Top cover of a toy quadcopter, and the face that the buyer sees. 200,000 a year.

Datum: craft's centre at floor level, z up, +y to the tail.

- Circuit board: top face at z = 10.6, 0.8 thick. Disc of 11.7 radius, flat at y = 11. Four diagonal arms, 7.4 wide narrowing to 6.2, with round ends of 4.9 radius at 23 mm (guards clasp them at 5.05). Locating holes of 2.6 at 15.7 mm.
- Motors: 6.0 mm cans on the arm ends' axes, tops at z = 14.4. Each pushes up with 0.062 N and twists with 0.64 N·mm at stall.
- Propeller hubs: 3.2 mm, turning, from z = 14.9 up. Blades sweep above z = 17.9.
- Charging socket: 4.25 wide, 3.4 high, mouth at y = 10.8; wings 7.65 wide, 1.8 high; solder tabs 7.25 wide, 0.25 high, reaching y = 10.4.
- Antenna: up to z = 12.0.
- Four 1.2 mm thread-forming screws rise through the locating holes to z = 12.6.

A visible cover with small loads suits gloss ABS, injection moulded. The dome and arms have 1 mm walls, the least that fills there, with 1° of draft; the short motor collars are about 0.65 mm. Small spots are thinner, and fill from the wall round them: 0.6 mm over the screws' pilot holes, and 0.3 to 0.5 mm in the tail wall's lowest 0.45 mm, beside the socket's solder tabs. The outline follows the board.

- **Motor collars:** a 6.2 mm bore ends in a lip at z = 14.4, which takes the thrust. Three ribs are crushed by 0.05 mm each and stop the can turning: 0.64 / 3 = 0.21 N between them. The lip's 4.1 mm hole clears the hub by at least 0.45 mm.
- **Screw bosses:** 3.2 mm, each ending in a 2.4 mm spigot that enters the board by 0.7 mm. It locates the board and lengthens the thread from 2.0 to 2.7 mm, over two screw diameters.
- **Dome and hood:** the dome tops out at 15.8 mm, 2 mm below the blades. A stepped hood covers the socket. Its mouth narrows upward from 5 mm at 3° a side, so that core and cavity can shut on each other.
- **Gate:** in a 0.2 mm dimple on the crown, so its stub doesn't stand proud. The dimple leaves a narrow ring of 0.8 mm wall round the stub, which fills first, straight from the gate.

CAD program (FreeCAD, mm):

```python
"""Upper shell."""

import math
import FreeCAD as App
import Part
from FreeCAD import Vector

ARM = 23  # from the middle to each shaft
ARM_ANGLES = {"rear left": 45, "rear right": 135, "front right": 225, "front left": 315}
BOARD_Z, BOARD_T = 9.8, 0.8
DECK_Z = BOARD_Z + BOARD_T
DOME_R, POD_R, TAIL_Y = 11.7, 4.9, 11
ROOT_AT, WAIST_AT = 11, 17.5  # where the arm's two widths are taken
ROOT_HALF, WAIST_HALF = 3.7, 3.1
ARM_START, NECK_R, BLEND_R = 6, 3, 1
SCREW_AT = 15.7
CROWN_WALL = 1  # of the upper shell: the least that fills in ABS
WALL = 0.9
DRAFT = 1
SHUT_OFF = 3  # the draft of the socket mouth's edges, where the mould's core shuts on its cavity
SEAM = (POD_R, ROOT_HALF, WAIST_HALF)
UPPER_ARM = [(DECK_Z, *SEAM), (11.5, 4.8, 3.6, 3), (12.3, 4.7, 3.3, 2.75), (13, 4.6, 2.7, 2.25), (13.4, 4.45, 2, 1.65), (13.6, 4.25, 1.4, 1.1), (13.7, 3.8, 0.6, 0.5)]
UPPER_ARM_ROOM = [(DECK_Z, 3.9, 2.7, 2.1), (11.2, 3.85, 2.6, 2), (11.8, 3.75, 2.35, 1.8), (12.2, 3.65, 1.9, 1.45), (12.5, 3.5, 1.25, 0.95), (12.6, 3.35, 0.7, 0.55)]
DOME_RIM, DOME_TOP, DOME_EDGE = (11.35, 12.85), 15.8, 1
COLLAR_R, COLLAR_TOP, COLLAR_HOLE, COLLAR_EDGE = 3.75, 15.4, 4.1, 0.4
CROWN_DIMPLE_D, CROWN_DIMPLE_DEPTH, CROWN_PIP_D = 2, 0.2, 0.9  # the gate's mark in the middle of the dome
HOOD_W, HOOD_TOP, HOOD_STEP_W, HOOD_STEP_TOP, HOOD_FROM, HOOD_BLEND = 6, 15.3, 8.6, 14.6, 3, 0.3
MOUTH_W = 5  # at the foot of the socket's mouth, which narrows upward
BOSS_D, PILOT_D, PILOT_TOP = 3.2, 0.95, 13.1
SPIGOT_D, SPIGOT_L = 2.4, 0.7  # locates the board, and gives the screw two diameters of thread
RIB_D, RIB_CRUSH, RIB_Z = 0.5, 0.05, 13.2  # three crush ribs in each collar keep the can from turning
CAGE_BORE = 6.2
FIT, LEAD_IN = 0.15, 0.2  # play beside a moulded face, and the chamfer that leads into it
PLAY = 0.05  # small drafts
MOTOR_D = 6
MOTOR_L = 12
MOTOR_Z = 2.4
SOCKET_H = 3.4
SOCKET_WING = (7.65, 2.2, 1.8)
TAB_RELIEF_W, TAB_RELIEF_H, TAB_RELIEF_Y = 8.6, 0.45, 10.5  # room in the tail wall for the socket's solder tabs and their lands
Z_AXIS = Vector(0, 0, 1)


def on_arms(*shapes):
    """Copies, on all four arms, of shapes that are drawn on an arm along x."""
    return [shape.rotated(Vector(), Z_AXIS, angle) for angle in ARM_ANGLES.values() for shape in shapes]


def blend(start, end, r, centre, circle_r, side):
    """Three points of the arc that rounds the corner between a line and a circle.

    The arc lies left of the line, and outside (side 1) or inside (side -1) the circle.
    """
    along = (end - start).normalize()
    left = Vector(-along.y, along.x, 0)
    to_centre = centre - start - left * r
    reach = circle_r + side * r
    t = to_centre.dot(along) + math.sqrt(reach**2 - to_centre.dot(left) ** 2)
    on_line = start + along * t
    middle = on_line + left * r
    on_circle = centre + (middle - centre).normalize() * circle_r
    bend = middle + (on_line + on_circle - middle * 2).normalize() * r
    return on_line, bend, on_circle


def midpoint(edge):
    return edge.valueAt((edge.FirstParameter + edge.LastParameter) / 2)


def creases(body, *parts):
    """The edges of a fused body along which the skins of its parts meet."""
    skins = [Part.Compound(part.Faces) for part in parts]
    found = []
    for edge in body.Edges:
        if edge.Degenerated:
            continue
        point = Part.Vertex(midpoint(edge))
        if all(skin.distToShape(point)[0] < 0.001 for skin in skins):
            found.append(edge)
    return found


def arm_outline(z, pod_r, root_half, waist_half):
    """One level of an arm along x: a tapered bar that flows into the round pod."""
    taper = (waist_half - root_half) / (WAIST_AT - ROOT_AT)
    start, end = (root_half + taper * (x - ROOT_AT) for x in (ARM_START, ARM))
    right = [Vector(ARM_START, -start, z)]
    right += blend(Vector(ARM, -end, z), right[0], NECK_R, Vector(ARM, 0, z), pod_r, 1)
    left = [Vector(p.x, -p.y, p.z) for p in right]
    return Part.Wire([
        Part.makeLine(right[0], right[1]),
        Part.Arc(right[1], right[2], right[3]).toShape(),
        Part.Arc(right[3], Vector(ARM + pod_r, 0, z), left[3]).toShape(),
        Part.Arc(left[3], left[2], left[1]).toShape(),
        Part.makeLine(left[1], left[0]),
        Part.makeLine(left[0], right[0]),
    ])


def four_arms(rows):
    return on_arms(Part.makeLoft([arm_outline(*row) for row in rows], True, False, False, 8))


def dome(seam_z, rim, crown_z, edge, inset=0):
    """A short upright rim under a spherical crown; with inset, the room inside it."""
    top = Vector(0, crown_z - inset, 0)
    foot = Vector(DOME_R - inset, seam_z, 0)
    corner = Vector(rim[0] - inset, rim[1] - inset * 0.7, 0)
    rise = top.y - corner.y
    crown_r = (corner.x**2 + rise**2) / (2 * rise)
    centre = top - Vector(0, crown_r, 0)
    on_rim, bend, on_crown = blend(foot, corner, max(edge - inset / 2, 0.3), centre, crown_r, -1)
    on_arc = centre + (on_crown + top - centre * 2).normalize() * crown_r
    outline = Part.makePolygon([top, Vector(0, seam_z, 0), foot, on_rim]).Edges
    outline.append(Part.Arc(on_rim, bend, on_crown).toShape())
    outline.append(Part.Arc(on_crown, on_arc, top).toShape())
    section = Part.Face(Part.Wire(outline)).rotated(Vector(), Vector(1, 0, 0), 90)
    return section.revolve(Vector(), Z_AXIS, 360)


def half_body(rows, rim, crown_z, edge):
    """A dome with four arms that blend into it."""
    seam_z = rows[0][0]
    middle, arms = dome(seam_z, rim, crown_z, edge), four_arms(rows)
    body = middle.multiFuse(arms).removeSplitter()
    edges = [e for e in creases(body, middle, Part.Compound(arms)) if abs(midpoint(e).z - seam_z) > 0.01]
    return body.makeFillet(BLEND_R, edges)


def drafted_block(width, y0, y1, z0, z1, edge=0, draft=DRAFT):
    inward = (z1 - z0) * math.tan(math.radians(draft))
    # a wedge narrows along y, so it is drawn lying down and then set upright
    block = Part.makeWedge(
        -width / 2, z0, -y1, -y1 + inward, -width / 2 + inward,
        width / 2, z1, -y0, -y0 - inward, width / 2 - inward,
    ).rotated(Vector(), Vector(1, 0, 0), 90)
    if edge:
        block = block.makeFillet(edge, [e for e in block.Edges if e.CenterOfMass.z > z1 - 0.01])
    return block


def tail_trim(z, y):
    """What is taken off the dome behind y, to give the flat tail with its draft."""
    return drafted_block(10, y, y + 2, z, z + 8, draft=-DRAFT)


def upper_outside():
    """Dome, arms, motor collars and the socket's hood, as one solid."""
    collar_z = UPPER_ARM[3][0]
    collar_h = COLLAR_TOP - collar_z
    collar = Part.makeCone(COLLAR_R, COLLAR_R - collar_h * math.tan(math.radians(DRAFT)), collar_h, Vector(ARM, 0, collar_z))
    collar = collar.makeFillet(COLLAR_EDGE, [e for e in collar.Edges if e.CenterOfMass.z > COLLAR_TOP - 0.01])

    body = half_body(UPPER_ARM, DOME_RIM, DOME_TOP, DOME_EDGE)
    body = body.cut(tail_trim(DECK_Z, TAIL_Y))
    body = body.fuse(drafted_block(HOOD_STEP_W, HOOD_FROM, TAIL_Y, DECK_Z, HOOD_STEP_TOP, 0.4)).removeSplitter()
    hood = drafted_block(HOOD_W, HOOD_FROM, TAIL_Y, DECK_Z, HOOD_TOP, 0.3)
    hooded = body.fuse(hood).removeSplitter()
    edges = [e for e in creases(hooded, body, hood) if midpoint(e).z > HOOD_STEP_TOP - 0.5 and midpoint(e).y < TAIL_Y - 0.1]
    body = hooded.makeFillet(HOOD_BLEND, edges)
    body = body.multiFuse(on_arms(collar)).removeSplitter()

    dimple_at = Vector(0, 0, DOME_TOP - CROWN_DIMPLE_DEPTH)
    body = body.cut(Part.makeCone(CROWN_DIMPLE_D / 2 - CROWN_DIMPLE_DEPTH, CROWN_DIMPLE_D / 2 + CROWN_DIMPLE_DEPTH, 2 * CROWN_DIMPLE_DEPTH, dimple_at))
    return body.fuse(Part.makeCone(CROWN_PIP_D / 2, CROWN_PIP_D / 2 - PLAY, CROWN_DIMPLE_DEPTH, dimple_at)).removeSplitter()


def upper_room():
    """All that is hollow in the upper shell, open toward the board."""
    room = dome(DECK_Z, DOME_RIM, DOME_TOP, DOME_EDGE, CROWN_WALL)
    room = room.cut(tail_trim(DECK_Z, TAIL_Y - CROWN_WALL))
    for block in (
        drafted_block(HOOD_STEP_W - 2 * CROWN_WALL, HOOD_FROM, TAIL_Y - CROWN_WALL, DECK_Z, HOOD_STEP_TOP - CROWN_WALL),
        drafted_block(MOUTH_W, HOOD_FROM, TAIL_Y + 1, DECK_Z, DECK_Z + SOCKET_H + FIT, draft=SHUT_OFF),  # the socket's mouth
        drafted_block(SOCKET_WING[0] + 3 * FIT, HOOD_FROM, TAIL_Y - CROWN_WALL, DECK_Z, DECK_Z + SOCKET_WING[2] + FIT),  # its wings
        drafted_block(TAB_RELIEF_W, HOOD_FROM, TAB_RELIEF_Y, DECK_Z, DECK_Z + TAB_RELIEF_H),
    ):
        room = room.fuse(block).removeSplitter()
    room = room.multiFuse(four_arms(UPPER_ARM_ROOM)).removeSplitter()

    pod = Vector(ARM, 0, DECK_Z)
    seat = Part.makeCylinder(CAGE_BORE / 2, MOTOR_Z + MOTOR_L - DECK_Z, pod)  # seat of the 6 mm can, which is pushed up to the lip
    seat = seat.multiFuse([
        Part.makeCylinder(COLLAR_HOLE / 2, COLLAR_TOP - DECK_Z, pod),
        Part.makeCone(CAGE_BORE / 2 + LEAD_IN, CAGE_BORE / 2 - LEAD_IN, 4 * LEAD_IN, Vector(ARM, 0, UPPER_ARM_ROOM[-1][0])),
    ]).removeSplitter()
    room = room.multiFuse(on_arms(seat)).removeSplitter()

    rib_at = Vector(ARM + MOTOR_D / 2 - RIB_CRUSH + RIB_D / 2, 0, RIB_Z)
    rib = Part.makeCylinder(RIB_D / 2, COLLAR_TOP - RIB_Z, rib_at)
    rib = rib.fuse(Part.makeCone(RIB_D / 20, RIB_D / 2, 2 * LEAD_IN, rib_at - Vector(0, 0, 2 * LEAD_IN)))
    room = room.cut(on_arms(*[rib.rotated(pod, Z_AXIS, turn) for turn in (0, 120, 240)]))

    screw = Vector(SCREW_AT, 0, DECK_Z)
    boss = Part.makeCone(BOSS_D / 2, BOSS_D / 2 + PLAY, COLLAR_TOP - DECK_Z, screw)  # screw bosses
    wall = Part.makeBox(WALL, 2 * ROOT_HALF, COLLAR_TOP - DECK_Z, screw - Vector(WALL / 2, ROOT_HALF, 0))  # rib to the arm's walls
    room = room.cut(on_arms(boss, wall))
    return room.multiFuse(on_arms(Part.makeCylinder(PILOT_D / 2, PILOT_TOP - DECK_Z, screw)))


def spigots():
    """The ends of the screw bosses, which reach into the board."""
    foot = Vector(SCREW_AT, 0, DECK_Z - SPIGOT_L)
    spigot = Part.makeCylinder(SPIGOT_D / 2, SPIGOT_L, foot).cut(Part.makeCylinder(PILOT_D / 2, SPIGOT_L, foot))
    spigot = spigot.makeChamfer(LEAD_IN / 2, [e for e in spigot.Edges if e.CenterOfMass.z < foot.z + 0.01])
    return on_arms(spigot)


shell = upper_outside().cut(upper_room())
shell = shell.multiFuse(spigots()).removeSplitter()

result = shell
Part.show(result)
```
